Please design the upright that stands on each side of the drive bay, one part for both sides. Measure x from the truck's centreline, y from the fork heel (minus toward the nose) and z from the floor, in mm.

It stands on the deck at z 170 and joins the bulkhead at y -232. Its outer face is at x 191. On the left, the power pack (18 kg dry) bears on that face, with M10 threads at y -461 and -379, z 575. On the right, a battery clamp has 9 mm holes at y -420 and -320, z 616. A power panel lies on top at z 640, with countersunk M6 holes at x 183.5, y -265, -385 and -545.

After the pack is fitted, the drive's plate, which reaches x 170, is lowered past. The wheels push this end up with 6.0 kN at y -470. Stay behind y -660. We need 600 a year, for dry indoor use.

Threads settle the thickness here, not strength. The wheels' 6.0 kN acts 238 mm from the bulkhead, which is 1.4 kN m. Two plates 470 mm high and 15 mm thick carry that at under 2 MPa.

The 15 mm takes M6 threads straight into the top edge, with 4.5 mm of steel on each side, so the panel needs no flange. It also puts the inner face at x 176, which leaves 6 mm to the drive's plate. An M10 socket head stands 10 mm high and would block the drive on its way down, so the pack's two holes are countersunk on the inside.

The clamp's two holes are tapped M8. Both uprights carry both sets of holes, so one laser-cut S355 part serves left and right. It is 398 mm long at the foot and 333 mm at the top, with a front edge that leans back above z 300. It is welded to deck and bulkhead.

The part in build123d (millimetres):

```python
"""Wall. Drawn flat: x and y here are the truck's y and z, and z here runs toward the truck's +x, from x -191 on the left and from x 176 on the right.
The countersinks open toward +x: inward on the left, where the pack is, and outward on the right, where they stay empty."""

import math
from build123d import *

def sin(degrees):
    return math.sin(math.radians(degrees))


def tan(degrees):
    return math.tan(math.radians(degrees))


def pair(x, y):
    return [(-x, y), (x, y)]


def moved(points, x, y):
    return [(px + x, py + y) for px, py in points]


PITCH = {3: 0.5, 4: 0.7, 5: 0.8, 6: 1, 8: 1.25, 10: 1.5, 12: 1.75, 16: 2}  # ISO 261 coarse
CLEAR = {3: 3.4, 4: 4.5, 5: 5.5, 6: 6.6, 8: 9, 10: 11, 12: 13.5, 16: 17.5}  # ISO 273 medium
body_rear = -220
deck_z, deck_t = 150, 20
bulkhead_t = 12
wall_t = 15
wall_top = 640
wall_foot = -630
wall_knee = 300
wall_nose = -565
pack_at, pack_block_z, pack_block_h, pack_screw_y = (-283, -420), 550, 50, 41
battery_box = (170, 328, 420)
clamp_y = -370
clamp_screw_y = 50
panel_screw_y = (-265, -385, -545)
deck_top = deck_z + deck_t
bulkhead_front = body_rear - bulkhead_t
battery_top = deck_top + battery_box[2]
CUT = Mode.SUBTRACT


def facing(point, way):
    return Location(Plane(point, z_dir=way))


def on(z, points):
    return [Pos(x, y, z) for x, y in points]


def outline(corners):
    """A face through corners (x, y) or (x, y, radius)."""
    spans = []
    for before, here, after in zip([corners[-1], *corners], corners, [*corners[1:], corners[0]]):
        point = Vector(*here[:2])
        if len(here) == 2:
            spans.append([point])
            continue
        back, ahead = (Vector(*before[:2]) - point).normalized(), (Vector(*after[:2]) - point).normalized()
        half = back.get_angle(ahead) / 2
        reach = here[2] / tan(half)
        spans.append([point + back * reach, point + (back + ahead).normalized() * (here[2] / sin(half) - here[2]), point + ahead * reach])
    edges = []
    for span, following in zip(spans, [*spans[1:], spans[0]]):
        if len(span) == 3:
            edges.append(Edge.make_three_point_arc(*span))
        if (following[0] - span[-1]).length > 1e-5:
            edges.append(Edge.make_line(span[-1], following[0]))
    face = Face(Wire(edges))
    return face if face.normal_at().Z > 0 else -face


def spun(profile):
    """The solid of a profile (r, z) about z."""
    return Solid.revolve(Plane.XZ * outline(profile), 360, Axis.Z)


def bore(places, profile):
    with Locations(*places):
        add(spun(profile), mode=CUT)


def drill(places, d, depth, point=False):
    bore(places, [(0, 0), (0, -depth - point * 0.3 * d), (d / 2, -depth), (d / 2, 0)])


def tap(places, d, depth, pitch=None):
    """A blind thread; the core hole goes three pitches deeper."""
    pitch = pitch or PITCH[d]
    core, floor = round(d - pitch + 0.001, 1) / 2, depth + 3 * pitch
    bore(places, [(0, 0), (0, -floor - 0.6 * core), (core, -floor), (core, -depth), (d / 2, -depth), (d / 2, 0)])


def sink(places, d, depth):
    """A through hole for an ISO 10642 screw."""
    head, hole = 1.12 * d, CLEAR[d] / 2
    bore(places, [(0, 0), (0, -depth), (hole, -depth), (hole, hole - head), (head, 0)])


pack_screws = moved(pair(pack_screw_y, 0), pack_at[1], pack_block_z + pack_block_h / 2)
clamp_screws = moved(pair(clamp_screw_y, 0), clamp_y, battery_top + 26)

with BuildPart() as plate:
    with BuildSketch():
        add(outline([(bulkhead_front, deck_top), (wall_foot, deck_top), (wall_foot, wall_knee, 60), (wall_nose, wall_top), (bulkhead_front, wall_top)]))
    extrude(amount=wall_t)
    sink(on(wall_t, pack_screws), 10, wall_t)
    drill(on(wall_t, clamp_screws), 8, wall_t)
    tap([facing((y, wall_top, wall_t / 2), (0, 1, 0)) for y in panel_screw_y], 6, 15)

result = plate.part
```
